Background: a drone's wash pump sits on rubber buffers above two 20 mm cross tubes. Two of these parts bridge the tubes and carry the buffers.

Requirements, with y = 0 midway between the tubes:

- The tubes lie across at y = ±173, and this part rests on top of them.
- At each tube, a clamp below pulls up with two M4 screws, 17 mm either side of the tube's axis.
- Two buffers, 20 mm in diameter, stand on top at y = −204 and −44. Each has an M5 stud 7 mm long.
- In a 3 g landing each buffer presses down with 60 N.
- Spray and detergent.
- 200 a year.

A straight bridge with a flat top and bottom is a piece of flat bar: 6061 aluminium, 16 × 8 mm, sawn to 412 mm, drilled, tapped and anodised.

The 8 mm thickness comes from the buffer's stud, whose 7 mm of thread then stays inside the bar. It is also strong enough. The buffer at y = −44 lies 129 mm from one tube and 217 mm from the other, so 60 N bends the bar with 60 × 129 × 217 / 346 = 4,900 N mm. At the M5 hole 11 mm of width is left, with a modulus of 117 mm³, which gives 41 MPa against a yield near 275.

The bar runs 10 mm past the outer buffer's hole at one end, and 8 mm past the last clamp screw at the other. The four clamp holes and two buffer holes are tapped right through, so no nuts are needed. All six run straight down, and one set-up drills and taps them. The sides stay plain: nothing screws into them, and a thread there would cost a second set-up on every bar.

CAD program (build123d, mm):

```python
"""Pump rail."""

import math
from build123d import *

LEG_LEAN = 13.5
HEEL_Y = 205
ARCH_Y = 125
ARCH_Z = 118
FOOT_X = 276
FOOT_D = 48
BAR_Z = 62
RAIL_Y = (-214, 198)
RAIL_W = 16
RAIL_T = 8
STRAP_BOLT = 17
BUFFER_Y = (-204, -44)
Z = Vector(0, 0, 1)
ADD = Mode.ADD
CUT = Mode.SUBTRACT
SIDES = (1, -1)
LEAN = math.tan(math.radians(LEG_LEAN))
HEEL = Vector(FOOT_X, -HEEL_Y, FOOT_D / 2)
ARCH = Vector(FOOT_X - LEAN * math.hypot(HEEL_Y - ARCH_Y, ARCH_Z - FOOT_D / 2), -ARCH_Y, ARCH_Z)


def at_height(a, b, z):
    return a + (b - a) * ((z - a.Z) / (b.Z - a.Z))


BAR_AT = at_height(HEEL, ARCH, BAR_Z)


def profile(plane, points):
    with BuildSketch(plane) as sketch:
        Polygon(*[p[:2] for p in points], align=None)
        for p in points:
            if len(p) > 2 and p[2]:
                fillet(sketch.vertices().sort_by_distance((*p[:2], 0))[0], p[2])
    return sketch.sketch


def rectangle(u0, u1, v0, v1, r=0):
    return [(u0, v0, r), (u1, v0, r), (u1, v1, r), (u0, v1, r)]


def along_z(points, z0, z1, mode=ADD, at=Plane.XY):
    extrude(profile(at.offset(z0), points), z1 - z0, dir=at.z_dir, mode=mode)


def block(x0, x1, y0, y1, z0, z1, r=0, mode=ADD):
    along_z(rectangle(x0, x1, y0, y1, r), z0, z1, mode)


def boss(points, way, d, length, mode=ADD):
    with Locations(*[Plane(p, z_dir=way) for p in points]):
        Cylinder(d / 2, length, align=(Align.CENTER, Align.CENTER, Align.MIN), mode=mode)


def drill(points, way, d, depth):
    boss(points, way, d, depth, CUT)


with BuildPart() as part:
    block(-RAIL_W / 2, RAIL_W / 2, *RAIL_Y, 0, RAIL_T)
    drill([(0, s * BAR_AT.Y + t * STRAP_BOLT, 0) for s in SIDES for t in SIDES], Z, 4, RAIL_T)
    drill([(0, y, 0) for y in BUFFER_Y], Z, 5, RAIL_T)

result = part.part
```
